Where the oven's exhaust tube comes through the cabinet's roof, something must hold the tube and cover the hole. Take the roof's outer face as z = 0 and the tube's axis as centre.

The hole in the roof is 35 mm. The tube is stainless, 32 mm outside with a 2 mm wall, and hangs down through the insulation into the chamber. On top of your part stands a round vent body, 58 mm across. Three M3 screws on a 23 mm radius, 120° apart, pass down through the body and your part into the roof. A turning cap of 62 mm surrounds the body, and its lower edge is 2.5 mm above the roof.

Damp air at up to 250 °C passes through the tube, and the part stays in view. 2,000 a year.

A flat ring is enough: the screws clamp it between vent body and roof, and it carries only the tube's weight. It is laser cut from 2 mm stainless steel 304, the same steel as the tube, so the two weld together and neither rusts. The thickness leaves 0.5 mm under the turning cap.

The 32 mm bore takes the tube's end, which is welded in all round, so that vapour can't pass into the insulation. Three 3.2 mm holes let the M3 screws through. At 23 mm radius they leave 5.4 mm of metal beside the bore for the weld.

The outside is 92 mm, which overlaps the hole in the roof by 28.5 mm all round and leaves a rim in view beyond the cap. The ring is polished after welding, to clean off the heat tint.

The model, in CadQuery:

```python
"""Vent flange."""

from math import cos, radians, sin
import cadquery as cq

FINE_CLEAR = 3.2
TUBE_D = 32
VENT_FLANGE = 92
VENT_RIM = 2
VENT_SCREW_R = 23
VENT_SCREWS = [(VENT_SCREW_R * cos(radians(a)), VENT_SCREW_R * sin(radians(a))) for a in (30, 150, 270)]

result = (
    cq.Workplane("XY")
    .circle(VENT_FLANGE / 2)
    .circle(TUBE_D / 2)
    .pushPoints(VENT_SCREWS)
    .circle(FINE_CLEAR / 2)
    .extrude(VENT_RIM)
)
```
